A suspension rocker on a field robot turns about a fixed point on the frame. Design the housing for that pivot; the robot has four of them, so 80 a year.

1. It is welded through two parallel frame plates, whose outer faces are 40.2 mm apart.
2. A flanged bush is pressed into each end: 15 mm outside, 12 mm in the bore, 12 mm long, with a flange 1.2 mm thick and 20 mm across.
3. The two rocker arms run outside the flanges. Their inner faces are 53 mm apart, and they must turn freely by about 19 degrees.
4. The pivot carries 2.2 kN at full bump, square to its axis.
5. Both bushes must line up after welding, or the pivot will bind.
6. Mud and rain reach it.

The housing is a ring of S235, turned from 22.2 mm bar, because it has to weld to the frame plates.

Its length comes from the rocker arms. At 50 mm, with two 1.2 mm flanges, it measures 52.4 mm between arms 53 mm apart. That leaves 0.3 mm a side to turn freely. It also stands 4.9 mm proud of each plate, which gives the weld a corner to lie in.

The bore is 15 mm right through, so one reamer passes both bush seats in a line. It is reamed after welding, since the heat would pull a finished bore out of true. The wall of 3.6 mm leaves metal behind the bushes, and the 22.2 mm outside backs the 20 mm flanges fully.

Each bush takes half the load: 1,100 / (12 x 12) = 7.6 MPa, which is low for a slow pivot.

The 0.3 mm gaps are open to mud and rain, and a plain ring would have no way in for grease to push the grit back out of the bushes. So an M6 x 1 hole for a grease nipple is tapped through the wall at mid-length, 10 mm clear of either bush. Grease fills the 1.5 mm space round the 12 mm pin and leaves past both bushes; it is pumped in until it comes out clean at both flanges. The nipple's thread has to end within the 3.6 mm wall, or it could reach the pin; a longer one gets a washer under its hexagon.

The hole is tapped before welding and faces up between the plates, with a screw in it to keep weld and paint out of the thread. The screw stops short of the bore, so that the reamer can pass. A frame tube crosses about 60 mm above, too close for a straight grease gun, so the nipple is a 45-degree one that takes the gun from the side.

CAD program (FreeCAD, mm):

```python
"""Frame boss."""

import FreeCAD as App
import Part
from FreeCAD import Vector

EDGE = 0.5
BOSS_D, BOSS_BORE, BOSS_L = 22.225, 15, 50
GREASE_D = 6  # for a grease nipple, midway between the bushes

start = Vector(0, 0, -BOSS_L / 2)
boss = Part.makeCylinder(BOSS_D / 2, BOSS_L, start)
boss = boss.cut(Part.makeCylinder(BOSS_BORE / 2, BOSS_L, start))

# every corner that stands out broken, outside and in the bore
boss = boss.makeChamfer(EDGE, [e for e in boss.Edges if isinstance(e.Curve, Part.Circle)])

# through one wall only; +x faces up in the frame
boss = boss.cut(Part.makeCylinder(GREASE_D / 2, BOSS_D, Vector(0, 0, 0), Vector(1, 0, 0)))  # M6 x 1

result = boss
Part.show(result)
```
